Each rod of a delta robot ends in a socket that a spring pulls onto a ball. It must come off by hand, sideways, for service.

Datum: the ball's centre; x points outward, z along the rod. A plastic liner on the 16 mm ball has to be enclosed from x = -1.8 to 8.5. It is 18.96 mm across up to x = 3.5, then tapers at 45° to 14.46. The socket slides over it from outside and seats on the taper.

The rod's tube, 316 stainless, 20 mm across, starts at z = 41 with its axis at x = 3. Its bore is 18.3 mm, 3.5 mm deep. The spring's stirrup swings on a 4.96 mm bolt along y at z = 32, between rollers 20 mm apart.

The arm's face lies at x = -14, and the rod leans up to 42° toward it. Force along the rod: 1.3 kN at peak. Hosed daily; no water may enter the tube. 720 a year.

The socket must back the liner all round and yet slide off it, so I make it an open ring with a plain bore. The bore is 19 mm, then a 45° cone to 14.5 mm for the seat. The ring is 26 mm across, which leaves up to 3.5 mm of steel round the liner, and runs from x = -1.8 to 8.5. Leaning 42°, its edge comes to x = -9.4, still 4.6 mm off the arm's face.

The ring's middle lies almost on the tube's axis, so ring and stem come from one bar of 316. It is turned with a ball on its tip, and the mill then cuts the two flats and the bore.

A 12 mm neck joins the ring to the 20 mm body. At 1.3 kN, with the 3 mm offset, it sees about 40 MPa.

A 5 mm cross hole takes the stirrup's bolt. The hollow behind the welded spigot ends before that hole, with 2.6 mm of metal between, so the tube stays dry.

CAD program (CadQuery, mm):

```python
"""Socket end."""

import math
import cadquery as cq

RUN = 0.04                                   # running play on a diameter
ROD_D, ROD_OFFSET, SEAM_Z = 20, 3, 41
EYE_D, EYE_IN, EYE_OUT, EYE_FLAT_TO, EYE_BLEND = 26, -1.8, 8.5, 14, 2
NECK_D, NECK_Z, SHOULDER_Z, NECK_BLEND = 12, 13.5, 21, 4
ROD_SEAT_D = 18.3
ROD_SPIGOT = 3
HOLLOW_D, HOLLOW_Z = 16, 41                  # ends short of the bolt's hole, so that no water gets into the rod
LINER_D = 19
LINER_NECK = 14.5
LINER_CONE_X = 3.5
PIVOT_Z = 32
BOLT_D = 5


def sin(degrees):
    return math.sin(math.radians(degrees))


def cos(degrees):
    return math.cos(math.radians(degrees))


ROD_SPIGOT_D = ROD_SEAT_D - RUN
LINER_NECK_X = LINER_CONE_X + (LINER_D - LINER_NECK) / 2


def point_depth(d):
    return d / 2 * cos(59) / sin(59)


def drilled(d, depth):
    """A blind hole down from z = 0, with the drill's point."""
    return (
        cq.Workplane("XZ")
        .polyline([(0, 0), (d / 2, 0), (d / 2, -depth), (0, -depth - point_depth(d))])
        .close()
        .revolve(360, (0, 0, 0), (0, 1, 0))
    )


def socket_section():
    """Half section of the turned blank about the tube's axis."""
    r, neck, body, spigot, end = EYE_D / 2, NECK_D / 2, ROD_D / 2, ROD_SPIGOT_D / 2, SEAM_Z + ROD_SPIGOT
    root_blend, cone_blend, shoulder_blend = 3, 3, 2 * NECK_BLEND
    cone_z = NECK_Z + 1.5

    # the root's blend touches the ball and the neck
    root_x = neck + root_blend
    root_z = math.sqrt((r + root_blend) ** 2 - root_x ** 2)
    on_ball = r / (r + root_blend)

    # the cone's blends start and end this far from its corners
    slope = math.degrees(math.atan2(body - neck, SHOULDER_Z - cone_z))
    low = cone_blend * math.tan(math.radians(slope / 2))
    high = shoulder_blend * math.tan(math.radians(slope / 2))

    return (
        cq.Workplane("XZ", origin=(ROD_OFFSET, 0, 0))
        .moveTo(0, -r)
        .threePointArc((r, 0), (root_x * on_ball, root_z * on_ball))
        .tangentArcPoint((neck, root_z), relative=False)
        .lineTo(neck, cone_z - low)
        .tangentArcPoint((neck + low * sin(slope), cone_z + low * cos(slope)), relative=False)
        .lineTo(body - high * sin(slope), SHOULDER_Z - high * cos(slope))
        .tangentArcPoint((body, SHOULDER_Z + high), relative=False)
        .lineTo(body, SEAM_Z)
        .lineTo(spigot, SEAM_Z)
        .lineTo(spigot, end - 0.3)
        .lineTo(spigot - 0.3, end)
        .lineTo(0, end)
        .close()
    )


end = socket_section().revolve(360, (0, 0, 0), (0, 1, 0))
end = end.cut(
    drilled(HOLLOW_D, SEAM_Z + ROD_SPIGOT - HOLLOW_Z).translate((ROD_OFFSET, 0, SEAM_Z + ROD_SPIGOT))
)

for x in (EYE_IN - ROD_D / 2, EYE_OUT + ROD_D / 2):
    end = end.cut(
        cq.Workplane("XY")
        .box(ROD_D, 2 * EYE_D, 2 * EYE_D)
        .edges("|Y")
        .fillet(EYE_BLEND)
        .translate((x, 0, EYE_FLAT_TO - EYE_D))
    )

seat, throat = LINER_D / 2, LINER_NECK / 2
end = end.cut(
    cq.Workplane("XY")
    .polyline([(EYE_IN, 0), (EYE_IN, seat + 0.3), (EYE_IN + 0.3, seat), (LINER_CONE_X, seat), (LINER_NECK_X, throat),
               (EYE_OUT, throat), (EYE_OUT, 0)])
    .close()
    .revolve(360, (0, 0, 0), (1, 0, 0))
)

end = end.cut(
    cq.Workplane("XZ", origin=(0, 0, PIVOT_Z))
    .circle(BOLT_D / 2)
    .extrude(ROD_D, both=True)
)

result = end
```
